Plate that ties the frame posts of a delivery robot together, 240 mm above the floor. Datum: the robot's middle; x across, y rearward.

- Posts below: M8 at (±136, -72) and (±136, 120). The column's steel rails stand on the plate over them and share their screws.
- Circuit boards below, changed from above: 104 × 76 mm at (0, -20) and 100 × 130 mm (x by y) at (0, 128). A lid over them has M4 screws at x = ±63, y = -50, 67 and 184.
- Cable grommets for 32 mm holes at (±90, 0).
- Driver access to M4 screws further down at (±182, -56), (±165, -76), (±178, 40) and (±100, 215). An 11 mm silicone plug then shuts each hole against spills.
- A deck above is screwed to a pan below with 3.5 mm screws at (±172, -42) and (±165, 170). The deck carries 98 N.
- Walls round the plate: x = ±213, y = ±263, corners rounded.
- Light; spills possible. 2,000 a year.

Everything here is a hole in one flat sheet, so the plate is laser-cut and needs no bend. The column's load goes from the rails straight down into the posts. The plate only holds the posts in place and carries the deck, about 25 N at each of its four screws.

That allows aluminium. At 4 mm the plate weighs under 2 kg, a third of the same plate in steel, and an M4 lid screw still gets more than five turns of thread. The six lid holes are tapped in a jig.

One opening of 112 × 258 mm clears both boards by at least 3 mm. Eight holes of 10.5 mm let a driver down to the lower screws. The deck's screws pass through 5.5 mm holes and clamp deck and pan against the plate. The outline follows the walls round it, 4 to 5 mm inside them.

The part in CadQuery (millimetres):

```python
"""Upper plate."""

import math
import cadquery as cq

nose_y = -268
plan_arcs = ((1200, 5.5), (95, 57), (200, 90))
post_x = 136
post_ys = (-72, 120)
upper_t = 4
base_wells = {-1: [(sx * x, y) for sx in (-1, 1) for x, y in ((182, -56), (165, -76))],
              1: [(sx * x, y) for sx in (-1, 1) for x, y in ((178, 40), (100, 215))]}
deck_wells = [(sx * x, y) for sx in (-1, 1) for x, y in ((172, -42), (165, 170))]
hatch_w, hatch_ys, driver_d = 112, (-62, 196), 10.5  # over the control board and the power board; each driver hole takes an 11 mm silicone plug
lid_screws = [(sx * 63, y) for sx in (-1, 1) for y in (-50, 67, 184)]
duct_x, duct_d = 90, 32


def sin(degrees):
    return math.sin(math.radians(degrees))


def cos(degrees):
    return math.cos(math.radians(degrees))


def plan_point(angle, grow=0):
    """The point of the plan's front right quarter at which its normal has turned by the angle."""
    x, y, start = 0, nose_y, 0
    for r, end in plan_arcs:
        stop = min(end, angle)
        x, y, start = x + r * (sin(stop) - sin(start)), y + r * (cos(start) - cos(stop)), stop
    return x + grow * sin(angle), y - grow * cos(angle)


def plan(grow=0):
    a, b, c = (end for _, end in plan_arcs)

    def at(angle, sx, sy):
        x, y = plan_point(angle, grow)
        return sx * x, sy * y

    return (
        cq.Workplane("XY")
        .moveTo(*at(a, -1, 1))
        .threePointArc(at(0, 1, 1), at(a, 1, 1))
        .threePointArc(at((a + b) / 2, 1, 1), at(b, 1, 1))
        .threePointArc(at((b + c) / 2, 1, 1), at(c, 1, 1))
        .lineTo(*at(c, 1, -1))
        .threePointArc(at((b + c) / 2, 1, -1), at(b, 1, -1))
        .threePointArc(at((a + b) / 2, 1, -1), at(a, 1, -1))
        .threePointArc(at(0, 1, -1), at(a, -1, -1))
        .threePointArc(at((a + b) / 2, -1, -1), at(b, -1, -1))
        .threePointArc(at((b + c) / 2, -1, -1), at(c, -1, -1))
        .lineTo(*at(c, -1, 1))
        .threePointArc(at((b + c) / 2, -1, 1), at(b, -1, 1))
        .threePointArc(at((a + b) / 2, -1, 1), at(a, -1, 1))
        .close()
    )


posts = [(sx * post_x, y) for sx in (-1, 1) for y in post_ys]
ducts = [(-duct_x, 0), (duct_x, 0)]
base_screws = base_wells[-1] + base_wells[1]


def hatch(z, w, length):
    return (
        cq.Workplane("XY", origin=(0, sum(hatch_ys) / 2, z))
        .box(w, hatch_ys[1] - hatch_ys[0], length, centered=(True, True, False))
        .edges("|Z")
        .fillet(6)
    )


# Ways down from under the deck to the boards and to the screws of the base shells.
result = (
    plan(-9)
    .pushPoints(posts).circle(9 / 2)
    .pushPoints(ducts).circle(duct_d / 2)
    .pushPoints(deck_wells).circle(5.5 / 2)
    .pushPoints(lid_screws).circle(4 / 2)
    .pushPoints(base_screws).circle(driver_d / 2)
    .extrude(upper_t)
    .cut(hatch(-1, hatch_w, 8))
)
```
